A mobile robot has a safety laser scanner at two of its corners. This part carries one scanner off the corner post. Datum: the body's corner; "out" runs along the corner's diagonal, heights are from the floor, mm.

- Post: flat face square to the diagonal, 50.6 behind the corner, with two M5 threads 18 to each side at height 102.
- Scanner: 0.6 kg, four M4 threads underneath on a 36 square centred 3 out from the corner. It stands at height 126 on thin shim rings, which level it at assembly.
- The scanner's lead enters the post at height 157; keep that free.
- A cover surrounds it all: stay within 43 of both faces of the body.
- The beam must not sag noticeably. It watches for a person lying 700 away.
- Dark, non-reflecting surface.
- 200 a year.

The scanner's feet are level and the post's face is upright, so one right-angle bend joins them. I laser-cut and bend 3 mm 5052-H32, an alloy that takes the 4 mm inside radius, and anodise it black.

The shelf is 56 mm wide and ends 27 mm out from the corner. Its rounded front corners then lie 38 mm outside the body's faces, inside the cover. The leg points down, away from the lead, and is 36 mm long. Its two 5.5 mm holes sit 24 mm below the shelf's top, where a key can reach the screws under the scanner.

Sag is what sets the thickness. The scanner's 6 N acts about 49 mm from the post. With I = 56 × 3³/12 = 126 mm⁴, the shelf's slope is 6 × 49²/(2 × 70,000 × 126) = 0.0008. The leg bends about as much above its screws, so the beam sags by some 1.1 mm at 700 mm. The shims take that out. Four 4.5 mm holes pass the scanner's screws from below.

The part in OpenSCAD (millimetres):

```openscad
/* Safety bracket. The origin lies at the body's corner, level with the shelf's top, 126 above the floor; X points out along the diagonal, Z up. */

$fn = 96;
eps = 0.1;

CLEAR = [[3, 3.4], [4, 4.5], [5, 5.5], [6, 6.6], [8, 9], [10, 11]];  // clearance holes, ISO 273 medium

function pair(x, y) = [[x, y], [-x, y]];
function four(x, y) = [[x, y], [-x, y], [-x, -y], [x, -y]];
function about(centre, points) = [for (p = points) centre + p];

SKIN = 1.5;
PLATE = 10;
HATCH_R = 2;
POST_WEB = 60;
BRACKET_T = 3;
BRACKET_R = 4;
BRACKET_W = 56;
BRACKET_NOSE = 27;
BRACKET_LEG = 36;
BRACKET_SCREWS = pair(18, -24);
SAFE_U = 3;
SAFE_SCREWS = four(18, 18);

// A point, out along the corner's diagonal and across it, that lies so far along a face of the body from its corner and so far out from that face.
function uv(along, out, side = 1) = [(out - along) / sqrt(2), side * (along + out) / sqrt(2)];

POST_U = uv(POST_WEB, -SKIN - PLATE)[0];

// Holes down through the sheet, whose face lies at z = 0.
module holes(points, d) {
    for (p = points)
        translate([p[0], p[1], -BRACKET_T - eps])
            cylinder(d = d, h = BRACKET_T + 2 * eps);
}

// The area within a bend of radius r, out to the nose and down to the foot.
module bend_area(r, nose, foot) {
    centre = [POST_U + BRACKET_T + BRACKET_R, -BRACKET_T - BRACKET_R];
    hull() {
        translate(centre) circle(r);
        polygon([[nose, centre[1] + r], [nose, foot], [centre[0] - r, foot]]);
    }
}

// The section of bent sheet, a little longer than the nose.
module angle_section() {
    difference() {
        bend_area(BRACKET_R + BRACKET_T, BRACKET_NOSE + eps, -BRACKET_LEG);
        bend_area(BRACKET_R, BRACKET_NOSE + 2 * eps, -BRACKET_LEG - eps);
    }
}

// The bracket from above, with the nose's corners rounded.
module outline() {
    hull() {
        translate([POST_U - eps, -BRACKET_W / 2])
            square([eps, BRACKET_W]);
        for (side = [-1, 1])
            translate([BRACKET_NOSE - HATCH_R, side * (BRACKET_W / 2 - HATCH_R)])
                circle(HATCH_R);
    }
}

module sensor_bracket(screws, u, thread = 3) {
    difference() {
        intersection() {
            rotate([90, 0, 0])
                linear_extrude(BRACKET_W + 2 * eps, center = true)
                    angle_section();
            translate([0, 0, -BRACKET_LEG - eps])
                linear_extrude(BRACKET_LEG + 2 * eps)
                    outline();
        }
        holes(about([u, 0], screws), lookup(thread, CLEAR));
        translate([POST_U + BRACKET_T, 0, 0])
            rotate([90, 0, 90])
                holes(BRACKET_SCREWS, lookup(5, CLEAR));
    }
}

sensor_bracket(SAFE_SCREWS, SAFE_U, 4);
```
